Each battery module of a UPS is a long steel box, drawn out by a handle at its front. Design that front. Datum: the module's underside at its face; x from the middle, y rearward, z up, in mm.

- Tray: 94 wide inside, starts at y 9, floor's top at z 1; 3.3 holes in both walls at y 13.5, z 8.
- Lid: starts at y 9. Inside, it is 118 high over x ±23.5–39, and 112 from there to ±46. Its lip hangs down at y −0.3, over x ±20, from z 104 to 98.
- Handle: a strap 70 wide and 2 thick, z 5–17, bend radius 2, standing out to y −12; its feet reach x ±44 behind the sheet.
- Two battery leads leave at x ±31.25, z 110, through bushings for 9.5 holes.
- A door covers z 19–99, above the handle; its flanges end 2.2 ahead.
- Behind the front: a foam pad glued to it, x ±42, z 3–73, 10 thick; then the first battery block, from y 11.

Someone may hang the module by its handle: 17 × 9.81 = 167 N. Battery gas must escape, but no 12 mm finger may enter. 8,000 a year.

The front must pass the handle's pull to the tray and close the box up into the lid's two ridges. I press it from 1 mm DC01 steel; 8,000 a year pay for the tools.

Side flanges 18 mm deep reach 9 mm into the tray and take a rivet each, so each carries 167 / 2 = 84 N. The rivets sit at z 8, close to the handle's height. The middle of the sheet rises to z 101.5, so that its top 3.5 mm lie behind the lid's lip, which keeps them from tipping forward.

The handle comes through a window 74 × 12.2 mm, wide enough for its bends. Between its legs 66 × 12.2 mm stay open, but the strap crosses them only 10 mm ahead, so no 12 mm finger gets through, and the pad lies behind. Its feet lie behind the sheet, so a pull presses them on instead of peeling the welds.

Beside the lip, two horns step back to y 9, where the lid begins. They fill its ridges to within 0.3 mm, and hold the bushings. Four 3.5 mm holes are vents, too small for a finger. The pad covers most of the lower two, so the gas leaves by the upper two and by the slots beside the lip, 3.8 × 5.5 mm each. A shallow rib stiffens the face.

Powder coat covers front and handle together.

The part in FreeCAD (millimetres):

```python
"""Battery front."""

import math
import FreeCAD as App
import Part
from FreeCAD import Vector

RIGHT = Vector(1, 0, 0)
BACK = Vector(0, 1, 0)
UP = Vector(0, 0, 1)
BOTH = (-1, 1)
FLUSH_HOLE = 3.3
SEAM = 0.2
BUSHING_HOLE = 9.5
MODULE_W = 96
MODULE_T = 1
TRAY_Y = 9
TRAY_IN = MODULE_W / 2 - MODULE_T
LEDGE_Z = 113
RIDGE_Z = 119
RIDGE_X = (22.5, 40)
RIDGE_MID = sum(RIDGE_X) / 2
LIP_X = 20
LIP_Z = (98, 101.5)
CAP_H, CAP_FLANGE, CAP_HOLES, CAP_RIB, CAP_RIB_Z = 100, 18, (82, 60), (50, 6, 2.5, 1.2), 58
HANDLE = (70, 12, 12)
HANDLE_Z = 5
HANDLE_T = 2
BUSHING_Z = 110
END_PAD = (84, 70, 10)
BLOCK_Y = MODULE_T + END_PAD[2]


def corners(w, h):
    return [(u * w / 2, v * h / 2) for u in BOTH for v in BOTH]


def rounded(points, radii):
    """A face with square corners, each rounded by its own radius."""
    ways = [(b - a).normalize() for a, b in zip(points, points[1:] + points[:1])]
    starts, mids, ends = [], [], []
    for p, a, b, r in zip(points, ways[-1:] + ways[:-1], ways, radii):
        starts.append(p - a * r)
        mids.append(p + (b - a) * (r * (1 - math.sqrt(0.5))))
        ends.append(p + b * r)
    edges = []
    for i, r in enumerate(radii):
        if r:
            edges.append(Part.Arc(starts[i], mids[i], ends[i]).toShape())
        edges.append(Part.makeLine(ends[i], starts[(i + 1) % len(points)]))
    return Part.Face(Part.Wire(edges))


def bent(line, normal, t):
    """The section of a sheet with square bends: one face follows the line, and the metal lies to its left, seen against the normal. The bends have the inner radius t."""
    near = [Vector(*p) for p in line]
    ways = [(b - a).normalize() for a, b in zip(near, near[1:])]
    lefts = [normal.cross(way) for way in ways]
    far = [p + (a + b) * (t / (1 + a.dot(b))) for p, a, b in zip(near, lefts[:1] + lefts, lefts + lefts[-1:])]
    near_r, far_r = [0], [0]
    for a, b in zip(ways, ways[1:]):
        left_turn = a.cross(b).dot(normal) > 0
        near_r.append(2 * t if left_turn else t)
        far_r.append(t if left_turn else 2 * t)
    near_r.append(0)
    far_r.append(0)
    return rounded(near + far[::-1], near_r + far_r[::-1])


def panel(w, h, r, depth, z):
    """An upright plate from y = 0 to the back, with rounded corners, its middle at height z."""
    plate = Part.makeBox(w, depth, h, Vector(-w / 2, 0, z - h / 2))
    return plate.makeFillet(r, [e for e in plate.Edges if e.BoundBox.YLength > depth / 2])


def block(x, y, z):
    """A box between two values on each axis."""
    (x0, x1), (y0, y1), (z0, z1) = sorted(x), sorted(y), sorted(z)
    return Part.makeBox(x1 - x0, y1 - y0, z1 - z0, Vector(x0, y0, z0))


def pierce(place, way, d, depth=4):
    return Part.makeCylinder(d / 2, depth, place, way)


def emboss(z, w, h, r, rise, t):
    """A flat-topped form with walls at 45 degrees, raised from the sheet's back, and the hollow in its front."""
    form = panel(w + 2 * rise, h + 2 * rise, r + rise, t + rise, z)
    form = form.makeChamfer(rise, [e for e in form.Edges if e.CenterOfMass.y > t + rise - 0.01])
    return form, form.translated(BACK * -t)


t, flat, gap = MODULE_T, TRAY_IN - 2.5, MODULE_T + 0.3
inner, outer = RIDGE_X

z = t + 2.5
cap = bent([(-TRAY_IN, CAP_FLANGE, z), (-TRAY_IN, 0, z), (TRAY_IN, 0, z), (TRAY_IN, CAP_FLANGE, z)], UP, t)
solids = [cap.extrude(UP * (CAP_H - t - 5))]
foot = bent([(-flat, 0, CAP_H / 2), (-flat, 0, t), (-flat, BLOCK_Y - 1, t)], RIGHT, t)
solids.append(foot.extrude(RIGHT * (2 * flat)))
cuts = []

horn = [(TRAY_Y, RIDGE_Z - gap), (TRAY_Y, CAP_H), (0, CAP_H), (0, CAP_H / 2)]
for s in BOTH:  # horns that close the lid's ridges and carry the bushings
    section = bent([(s * (inner + gap), y, z) for y, z in horn], RIGHT, t)
    solids.append(section.extrude(RIGHT * (s * (flat - inner - gap))))
    cuts.append(block((s * (outer - gap), s * flat), (TRAY_Y, TRAY_Y + t), (LEDGE_Z - gap, RIDGE_Z)))
solids.append(block((-LIP_X, LIP_X), (0, t), (CAP_H / 2, LIP_Z[1])))

rib, hollow = emboss(CAP_RIB_Z, *CAP_RIB, t)
solids.append(rib)
cuts.append(hollow)

cuts.append(panel(HANDLE[0] + 2 * HANDLE_T, HANDLE[2] + SEAM, 0.5, t, HANDLE_Z + HANDLE[2] / 2))
cuts += [pierce(Vector(x, 0, 56 + z), BACK, 3.5, t) for x, z in corners(*CAP_HOLES)]  # vents
for s in BOTH:
    cuts.append(pierce(Vector(s * RIDGE_MID, TRAY_Y, BUSHING_Z), BACK, BUSHING_HOLE))
    cuts.append(pierce(Vector(s * MODULE_W / 2, TRAY_Y + 4.5, 8), RIGHT * -s, FLUSH_HOLE))

front = solids[0].multiFuse(solids[1:]).removeSplitter()
result = front.cut(cuts).removeSplitter()
Part.show(result)
```
